Each fender of our building-block toy scooter needs a base that raises it above the chassis frame. Measure from the frame's top face, at the middle of its side.

- Below: two upright snap pins in the frame, 16.0 mm ahead and behind.
- Above: the fender's underside lies 8.0 mm up. Two pins with stud heads hold it, 8.0 mm ahead and behind, pushed in from the top.
- All four pins have 4.8 mm shanks, 5.8 mm collars and 5.5 mm snap lips. They suit the system's hole: 4.9 mm, counterbored 6.2 x 0.8 mm at both ends, 7.8 mm long overall.
- Inboard, the footboard's edge stands 4.1 mm from the pins' line. Fore and aft, stay within the frame's 39.8 mm.

Pulling the fender off lifts with up to 14 N; the base should stay on the frame, whose pins hold about 13 N each. Annual need: 200,000.

The pins sit at 8 and 16 mm on both sides of the middle, so a straight beam with five holes at 8 mm fits them all. The centre hole stays empty here. Its length is 39.4 mm, within the frame's 39.8, and its width of 7.4 mm leaves 0.4 mm to the footboard.

The height is 7.8 mm, the length that the pins are made for. Each hole has a counterbore at both ends, so a pin can enter from above or below: one end takes the collar and the other the lip. Two frame pins hold 26 N against the fender's 14 N, so the fender comes off first.

It is ABS, injection moulded in a two-plate mould with the holes along the draw and no slides. Shallow pockets between the holes, 3 mm deep from each face, keep the sections even and leave a 1.8 mm web. Outer edges have a 0.15 mm radius.

The model, in build123d:

```python
"""Rail beam. The origin is its centre, 4.1 mm above the frame's top face; z points up and y runs fore and aft.

The cross holes, for axles, and the bend belong to other beams of the system: this one has neither.
"""

from math import radians, sin
from build123d import *

PITCH = 8.0
PLAY = 0.2  # a piece is this much shorter than the modules that it fills
MODULE = PITCH - PLAY
CROSS_GRIP = 0.02  # on an axle's flanks, in a closed hole: 17 to 20 N, and 7 MPa in the wall
DRAFT = 0.6
EDGE = 0.15  # radius on outer edges
BEAM_W = 7.4
HOLE_D = 4.9
CBORE_D, CBORE_DEPTH = 6.2, 0.8  # leaves a low rim of 0.5 to 0.6, the thinnest section of a beam
LAND_D = BEAM_W  # the land round each hole, which the pockets leave
BEAM_RIM = 1.1  # beside a beam's cored pockets
POCKET_DEPTH = 3.0
RAIL_HOLES = 5
CROOK_R = 0.5  # inside the bend
AXLE_ARM = 1.8
AXLE_FILLET = 0.3
CROSS_HOLE_D = 5.0  # clears the arms' tips
SIDES = (-1, 1)


def row(count):
    """Centres of so many modules, about zero."""
    return [(k - (count - 1) / 2) * PITCH for k in range(count)]


def cross(plane, across, arm):
    """The section of a cross axle or hole, with every corner rounded."""
    with BuildSketch(plane) as section:
        Rectangle(2 * across, arm)
        Rectangle(arm, 2 * across)
        Circle(across / 2, mode=Mode.INTERSECT)
        fillet(section.vertices().filter_by(lambda v: min(abs(v.X), abs(v.Y)) > arm / 4), AXLE_FILLET)
    return section.sketch


def cross_core(grip=CROSS_GRIP):
    """The room of the system's cross hole along z: it grips the flanks in the middle, and eases toward each mouth as a lead-in."""
    with BuildPart() as core:
        for height in (-PITCH / 2, 0, PITCH / 2):
            ease = 2 * abs(height) * sin(radians(DRAFT))
            add(cross(Plane.XY.offset(height), CROSS_HOLE_D + ease, AXLE_ARM - grip + ease))
        loft(ruled=True)
    return core.part


def pin_core():
    """The room of the system's pin hole along z: narrowest in the middle, with a counterbore at each end."""
    with BuildPart() as core:
        with BuildSketch():
            Circle(HOLE_D / 2)
        extrude(amount=MODULE / 2, both=True, taper=-DRAFT)
        for side in SIDES:
            with BuildSketch(Plane.XY.offset(side * (MODULE / 2 - CBORE_DEPTH))):
                Circle(CBORE_D / 2)
            extrude(amount=side * 2 * CBORE_DEPTH, taper=-DRAFT)
    return core.part


def round_faces(builder):
    """Rounds the edges of the top and bottom faces."""
    levels = builder.edges().group_by(Axis.Z)
    fillet(levels[0] + levels[-1], EDGE)


def beam_outline(plane, corners, width):
    with BuildSketch(plane) as outline:
        with BuildLine():
            Polyline(*corners)
            offset(amount=width / 2)
        make_face()
        for bend in corners[1:-1]:
            fillet(outline.vertices().sort_by_distance((*bend, 0))[2], CROOK_R)
    return outline.sketch


def beam_pockets(corners, holes, thickness=MODULE, depth=POCKET_DEPTH):
    """Cores a beam between its holes, from both faces."""
    for side in SIDES:
        with BuildSketch(Plane.XY.offset(side * thickness / 2)) as pockets:
            add(beam_outline(Plane.XY, corners, BEAM_W - 2 * BEAM_RIM))
            with Locations(*holes):
                Circle(LAND_D / 2, mode=Mode.SUBTRACT)
            fillet(pockets.vertices().filter_by(lambda v: min((Vector(v) - Vector(h)).length for h in holes) < LAND_D / 2 + 0.01), EDGE)
        extrude(pockets.sketch, amount=-side * depth, taper=DRAFT, mode=Mode.SUBTRACT)


count = RAIL_HOLES
cross_ends = False

holes = [(0, y) for y in row(count)]
ends = [holes[0], holes[-1]]
with BuildPart() as beam:
    extrude(beam_outline(Plane.XY.offset(-MODULE / 2), ends, BEAM_W), amount=MODULE, taper=DRAFT)
    round_faces(beam)
    beam_pockets(ends, holes)
    with Locations(*holes[1:-1]):
        add(pin_core(), mode=Mode.SUBTRACT)
    with Locations(*ends):
        add(cross_core() if cross_ends else pin_core(), mode=Mode.SUBTRACT)

result = beam.part
```
